The spray tank of a drone is a hollow HDPE moulding that can't have a thread of its own. This part gives it a filler opening.

Datum: the flat top of the tank's filler tower, on the opening's axis.
- Tank: a round collar, 108.8 mm across and 4 mm high, with a 94 mm hole inside. The joint must be tight for good.
- Cap: internal trapezoidal thread, 30°, 6 mm lead. Crests are at 55.3 mm radius, grooves at 57.2 mm and 2.8 mm wide at the bottom.
- Cap gasket: foam ring, 99 to 111 mm across, pressed down at about 40 mm height.
- Strainer: a basket 77 mm across that hangs by a rim of 97 mm.
- A strap's clamp band, 114.4 mm bore with 1° of taper, sits between 1.5 and 13 mm height.
- Filled from a can, in gloves. Pesticides and sun.
- 4,000 a year.

A permanent tight joint to an HDPE tank means welding, so the neck is HDPE too. Its foot fits over the collar, which centres it, and it is spin-welded. A round part can be spun, and the thread's start may end up anywhere.

It is injection moulded. Two jaws form the outside with its thread, and the mould parts at the foot.

The neck is 39.5 mm high. The lower 13 mm matches the band's taper above a small foot flange. Above that the outside is 54.8 mm in radius. The ridge's crest is at 56.9 mm, which overlaps the cap's thread by 1.6 mm. It makes two turns from 21 mm height and runs out over 20° at each end. The plain length above guides the cap before the thread bites.

At the top a lip 2.6 mm thick turns inward to an 84 mm mouth. The strainer's rim rests on it, with the gasket outside the rim.

The model, in build123d:

```python
"""Filler neck. It stands upright and is spin-welded onto the tank, under the neck band, as the tank's two-part mould can't free a thread"""

import math
from build123d import *

DRAFT = 0.7
NECK_R = 54.8
NECK_H = 39.5
NECK_FOOT = 1.5
NECK_MOUTH_R = 42
NECK_WALL = 2.6
NECK_COLLAR_R = 54.4
NECK_COLLAR_H = 4
CAP_LEAD, NECK_THREAD_Z, NECK_TURNS, THREAD_RAMP = 6, 21, 2, 20  # trapezoidal, 30 degrees; the neck's ridge runs out over 20 degrees at each end
NECK_CREST_R = 56.9
NECK_TIP = 2
BAND_R = 57.2
BAND_H = 13
BAND_TAPER = 1


def lean(depth, angle=DRAFT):
    """How far a face at that angle moves sideways over a depth."""
    return depth * math.tan(math.radians(angle))


def polar(radius, angle):
    return radius * math.cos(math.radians(angle)), radius * math.sin(math.radians(angle))


def level(z):
    return Plane.XY.offset(z)


def figure(plane, corners, inset=0):
    """A closed outline through corners (x, y) or (x, y, radius). An anticlockwise one can be moved inward by inset."""
    points, radii = [], []
    for before, corner, after in zip([corners[-1], *corners], corners, [*corners[1:], corners[0]]):
        here = Vector(corner[:2])
        a, b = (here - Vector(before[:2])).normalized(), (Vector(after[:2]) - here).normalized()
        points.append(here + Vector(-a.Y - b.Y, a.X + b.X) * (inset / (1 + a.dot(b))))
        radius = corner[2] if len(corner) > 2 else 0
        radii.append(radius and max(radius - math.copysign(1, a.cross(b).Z) * inset, min(radius, 1)))
    with BuildSketch(plane) as sketch:
        Polygon(*points, align=None)
        for point, radius in zip(points, radii):
            if radius:
                fillet(sketch.vertices().sort_by_distance(point)[0], radius)
    return sketch.sketch


def spin(profile, mode=Mode.ADD):
    """Revolves a profile of (radius, z) about the z axis."""
    return revolve(figure(Plane.XZ, profile), Axis.Z, mode=mode)


def thread_ridge(radii, widths, lead, z, start, sweep_angle, ramp=0):
    """A right-hand ridge about the z axis, on the helix that passes angle 0 at height z. Its ends run out over the angle ramp."""
    with BuildPart() as ridge:
        with BuildLine():
            path = Helix(lead, lead * sweep_angle / 360, radii[0])
        sweep(figure(Plane.XZ, [(radii[0], -widths[0] / 2), (radii[1], -widths[1] / 2), (radii[1], widths[1] / 2), (radii[0], widths[0] / 2)]), path, is_frenet=True)
        if ramp:
            low, clear = radii[0] + (radii[1] - radii[0]) / 4, radii[1] + (radii[1] - radii[0]) / 3
            for end, way in ((0, 1), (sweep_angle, -1)):
                wedge = [polar(low, end - way), polar(clear, end + way * ramp), polar(2 * clear - low, end - way)]
                extrude(figure(level(lead * (end + way * ramp / 2) / 360), wedge), widths[0] / 2 + 0.6, both=True, mode=Mode.SUBTRACT)
    return ridge.part.moved(Location((0, 0, z + lead * start / 360), (0, 0, start)))


step, lip, root = BAND_H + 0.5, NECK_H - NECK_WALL, NECK_R - 0.4
with BuildPart() as neck:
    spin([(NECK_COLLAR_R, 0), (BAND_R + 1.3, 0), (BAND_R + 1.3, NECK_FOOT), (BAND_R - lean(NECK_FOOT, BAND_TAPER), NECK_FOOT), (BAND_R - lean(step, BAND_TAPER), step), (NECK_R, step + 1.6), (NECK_R, NECK_H, 0.5),
          (NECK_MOUTH_R + 0.2, NECK_H), (NECK_MOUTH_R, lip), (NECK_R - NECK_WALL, lip, 1), (NECK_R - NECK_WALL + 0.4, step), (NECK_COLLAR_R - 0.3, step - 2), (NECK_COLLAR_R - 0.2, NECK_COLLAR_H)])
    add(thread_ridge((root, NECK_CREST_R), (NECK_TIP + 2 * lean(NECK_CREST_R - root, 15), NECK_TIP), CAP_LEAD, NECK_THREAD_Z, 0, 360 * NECK_TURNS, THREAD_RAMP))

result = neck.part
```
